We need the long cross-pieces of a wheeled cabinet that carries a conveyor. Three are used in each machine: front top, rear top and rear bottom.

Each joins two upright legs whose facing sides are 585 mm apart. The legs are stainless box tube, 60 mm wide along the cross-piece and 30 mm deep front to back, with 1.2 mm walls. Stay within that 30 mm depth so that the covers lie flat, and take no more than 75 mm of height, to leave room for the door and panel openings.

A thin lid lies on the top pieces, and a conveyor rail rests along each of them. Allow 500 N on one piece, all at mid-span as the worst case. The shed is damp and dusty with peat. We build 200 machines a year, so 600 pieces.

A 585 mm span with 500 N in the middle is a light beam, so the section is chosen mainly for its joints. I use 304 box tube, 60 × 30 mm with a 1.2 mm wall, standing on its narrow side. It matches the legs in depth and wall, so the faces come flush and both sides of each weld heat alike.

Bending stress is 500 × 585 / 4 / 3,240 mm³ = 23 MPa, a small fraction of the steel's yield.

The piece is sawn square to 585 mm and has no holes. Both ends butt on the legs' sides, so no notching is needed, though the welds at front and back have to fill the legs' corner radius. The 2.4 mm outer corners are those of the stock. Pickling after welding takes off the heat tint, and passivating then restores the surface for the damp shed.

The model, in CadQuery:

```python
"""Frame tube."""

import cadquery as cq

CAB_LONG = 705
TUBE_FACE, TUBE_DEEP, TUBE_WALL, TUBE_R = 60, 30, 1.2, 2.4
CAB_X = CAB_LONG / 2
OPEN_X = CAB_X - TUBE_FACE


def box_bar(wide, high, radius):
    return (
        cq.Workplane("YZ")
        .rect(wide, high)
        .extrude(OPEN_X, both=True)
        .edges("|X")
        .fillet(radius)
    )


tube = box_bar(TUBE_DEEP, TUBE_FACE, TUBE_R).cut(
    box_bar(TUBE_DEEP - 2 * TUBE_WALL, TUBE_FACE - 2 * TUBE_WALL, TUBE_R - TUBE_WALL)
)

result = tube
```
